The hollow motor shaft of a robot's shoulder drive joins motor, brake and strain wave gear. It turns at up to 2,300 rev/min with about 2.7 N m at peak. Positions run from its front end.

- 0 to 7 mm: ball bearing, 25 mm bore.
- 8 to 21 mm: the gear's cam, 28 mm bore, which takes the full torque.
- 35.5 to 39.5 mm: a lip seal for 30 mm.
- 52.2 to 59.2 mm: ball bearing, 30 mm bore, already in its housing when the shaft comes in from the rear. It takes the cam's thrust both ways. Adhesive holds it on the shaft.
- 61.5 to 81.5 mm: motor rotor, 34 mm bore, followed by an encoder ring of the same bore to 84.1 mm.
- 88.5 to 93.5 mm: brake disc, 30 mm bore with two flats 28.4 mm apart; it must slide.
- A 17 mm tube, turning at another speed, passes through the middle.
- Grease in front of the seal, dry behind; 200 a year.

Because the shaft enters its bearing from the rear, the diameters rise in that direction: 25, 28, 30 and 34 mm. All but two flats at the rear is round, so it is turned; the flats are milled and the seats are ground. 42CrMo4 gives the press fit a strong base. Quenched and tempered, though, it has only about 30 HRC, and a lip seal at 3.6 m/s wants at least 45. So the seal's track, from 34 to 41 mm, is induction hardened to 50 to 55 HRC. The track and the seats are ground after that, because the heat can warp the shaft.

The cam's seat is 0.04 mm oversize on diameter, so the press fit carries the torque without a key. The step in front of it stops the first bearing. The 30 mm bearing's seat is 0.03 mm under size for adhesive. Behind the bearing is a shoulder, and in front of it a groove 0.8 mm wide for a circlip, so thrust is held both ways.

The rotor's seat is 0.05 mm under size for adhesive, and a 37 mm collar sets the rotor's position. At the rear, two flats 28.37 mm apart drive the brake disc and let it slide. They begin 0.5 mm ahead of the disc, which gives it float.

The 18 mm bore clears the tube by 0.5 mm all round. The thinnest wall, under the front bearing, is 3.5 mm.

The part in CadQuery (millimetres):

```python
"""Motor shaft L. Its front end lies at z = 3.5, and z runs to the rear."""

import cadquery as cq

SLIP = 0.015  # off the radius of the seats for the 30 mm bearing, the seal and the brake disc
BOND = 0.025  # off the radius of a bonded seat
DRIVEN = 0.02  # on the radius of a ground seat that carries torque
SHAFT_FIT = 0.005  # on the radius of a bearing's k5 seat
LEAD = 0.4  # lead-in chamfer
BALL_BEARINGS = {6803: (8.5, 13, 5), 6805: (12.5, 18.5, 7), 6806: (15, 21, 7)}  # inner radius, outer radius, width
HUB_END = 10.5
MOTOR_FLANGE = 9.5
GAUGE_STEP = 3.2
REAR_PILOT = 2.5
BRAKE_FLAT, BRAKE_FLOAT = 0.8, 0.5
RETAINER_GROOVE = 0.8
RETAINER_DEPTH = 0.5
RETAINER_PLAY = 0.1
HEAD_HEIGHT = 3


class Drive:
    def __init__(self, bearings, spline_end, cup_end, sensor, stator):
        self.bearings = bearings  # shaft nose, motor wall, centre tube
        self.spline_end = spline_end
        self.cup_end = cup_end
        self.sensor = sensor  # thickness, hub, rim, width of a spoke
        self.stator = stator  # radius, bore, length

    nose = property(lambda s: BALL_BEARINGS[s.bearings[0]][0])
    shaft = property(lambda s: BALL_BEARINGS[s.bearings[1]][0])
    tube = property(lambda s: BALL_BEARINGS[s.bearings[2]][0])
    cam = property(lambda s: s.nose + 0.6 * (s.shaft - s.nose))
    rotor_seat = property(lambda s: s.shaft + 2)
    sensor_end = property(lambda s: s.cup_end + s.sensor[0])
    motor_front = property(lambda s: s.sensor_end - REAR_PILOT)
    seat = property(lambda s: s.motor_front + MOTOR_FLANGE)  # the face that bears on the link
    wall_bearing = property(lambda s: s.motor_front + GAUGE_STEP + 1)
    shaft_groove = property(lambda s: s.wall_bearing - RETAINER_PLAY - RETAINER_GROOVE)
    stator_front = property(lambda s: s.seat + 2)
    stator_end = property(lambda s: s.stator_front + s.stator[2])
    brake_front = property(lambda s: s.stator_end + HEAD_HEIGHT + 1)


LARGE = Drive(bearings=(6805, 6806, 6803), spline_end=24.5, cup_end=47, sensor=(7, 32, 48, 10), stator=(46, 29, 25))


def brake_flats(s, z0, z1, play=0):
    """The brake's disc slides on two flats of the motor shaft."""
    depth = BRAKE_FLAT + 0.5
    x = s.shaft - BRAKE_FLAT - play + depth / 2
    return cq.Workplane("XY", origin=(0, 0, z0)).pushPoints([(x, 0), (-x, 0)]).rect(depth, s.shaft).extrude(z1 - z0)


s = LARGE

_, _, width = BALL_BEARINGS[s.bearings[1]]
tip, shoulder, collar = HUB_END - BALL_BEARINGS[s.bearings[0]][2], s.wall_bearing + width, s.stator_front + 0.5
bore, flats, end = s.tube + 0.5, s.brake_front - BRAKE_FLOAT, s.brake_front + 5

# The seal's track, z = 37.5 to 44.5, is induction hardened to 50 to 55 HRC before grinding
shaft = (
    cq.Workplane("XZ")
    .polyline([
        (bore, tip),
        (s.nose + SHAFT_FIT - 0.3, tip), (s.nose + SHAFT_FIT, tip + 0.3),
        (s.nose + SHAFT_FIT, HUB_END),
        (s.cam + DRIVEN - 0.2, HUB_END), (s.cam + DRIVEN, HUB_END + 0.2),
        (s.cam + DRIVEN, s.spline_end),
        (s.shaft - SLIP, s.spline_end + 1),
        (s.shaft - SLIP, shoulder),
        (s.shaft + 1.3, shoulder),
        (s.shaft + 1.3, collar),
        (s.rotor_seat + 1.5, collar),
        (s.rotor_seat + 1.5, collar + 1.5),
        (s.rotor_seat - BOND, collar + 1.5),
        (s.rotor_seat - BOND, flats - LEAD), (s.rotor_seat - BOND - LEAD, flats),
        (s.shaft - SLIP, flats),
        (s.shaft - SLIP, end - LEAD), (s.shaft - SLIP - LEAD, end),
        (bore, end),
    ])
    .close()
    .revolve(360, (0, 0, 0), (0, 1, 0))
)
groove = (
    cq.Workplane("XY", origin=(0, 0, s.shaft_groove))
    .circle(s.shaft)
    .circle(s.shaft - RETAINER_DEPTH)
    .extrude(RETAINER_GROOVE)
)

result = shaft.cut(groove).cut(brake_flats(s, flats, end, SLIP))
```
